- Holds one corner of a removable front plate to a 30 mm frame tube. Four per machine, 12,000 a year, preferably all one piece.
- Datum: the underside of the plate, at the bolt.
- The M6 flange bolt is 21 mm from the tube's side. Its nut, with a 14.2 mm flange, sits below.
- At two corners the plate runs parallel with the tube, whose axis is 12.5 mm below the datum.
- At the other two the plate is level and the tube climbs past at 45 degrees. Beside the bolt its axis is 7 mm below the datum.
- Load: a quarter of a plate of about 1 kg, shaken by an engine and by van journeys.
- Outdoors, wet; coated together with the frame.

One angle can serve all four corners if its lip is long enough to meet the tube in both attitudes. A flat lip touches a round tube only along the tube's widest line, so it must cross the axis's height. With 18 mm from the plate's underside it passes 5.5 mm beyond the axis at the parallel corners. At the climbing ones the axis drops below the bend only over the tab's downhill half, so the lip touches there, over about 12 mm of its width. The weld runs round the lip's downhill lower corner, 8 mm along each edge, where the gap stays under 1.5 mm; 16 mm of bead is ample for a quarter of 1 kg. Farther up the slope the lip stands too far off the tube to be welded, and its other lower corner passes below it.

I laser cut it from 3 mm S235, fold it once with a 3 mm inside radius and weld the lip to the tube. The flat leg is 32 × 22 mm. Its hole is 21 mm from the lip's outer face, which leaves the nut's flange almost 8 mm clear of the bend. The hole is 7 mm for an M6 bolt, to take up some welding error.

The model, in FreeCAD:

```python
"""Tab. The origin is at the bolt, on the underside of the flat leg; the datum, the plate's underside, is at z = 3."""

import math

import FreeCAD as App
import Part
from FreeCAD import Vector

THICK = 3
TAB = (32, 22, 18)
TAB_BOLT = 21
TAB_HOLE = 7

back = TAB_BOLT - TAB[0]
foot = THICK - TAB[2]
bend = TAB_BOLT - 2 * THICK  # where the flat ends and the bend begins


def point(x, z):
    return Vector(x, -TAB[1] / 2, z)


def bend_arc(radius):
    """Quarter circle about the bend's centre, from the flat leg to the upright one."""
    mid = radius * math.sqrt(0.5)
    return Part.Arc(
        point(bend, -THICK + radius),
        point(bend + mid, -THICK + mid),
        point(bend + radius, -THICK),
    ).toShape()


inner = bend_arc(THICK)
outer = bend_arc(2 * THICK)
flat_end = Part.makePolygon([point(bend, THICK), point(back, THICK), point(back, 0), point(bend, 0)])
upright_end = Part.makePolygon([
    point(TAB_BOLT - THICK, -THICK),
    point(TAB_BOLT - THICK, foot),
    point(TAB_BOLT, foot),
    point(TAB_BOLT, -THICK),
])

profile = Part.Wire(flat_end.Edges + [inner] + upright_end.Edges + [outer])
tab = Part.Face(profile).extrude(Vector(0, TAB[1], 0))
tab = tab.cut(Part.makeCylinder(TAB_HOLE / 2, THICK + 2, Vector(0, 0, -1)))

result = tab
Part.show(result)
```
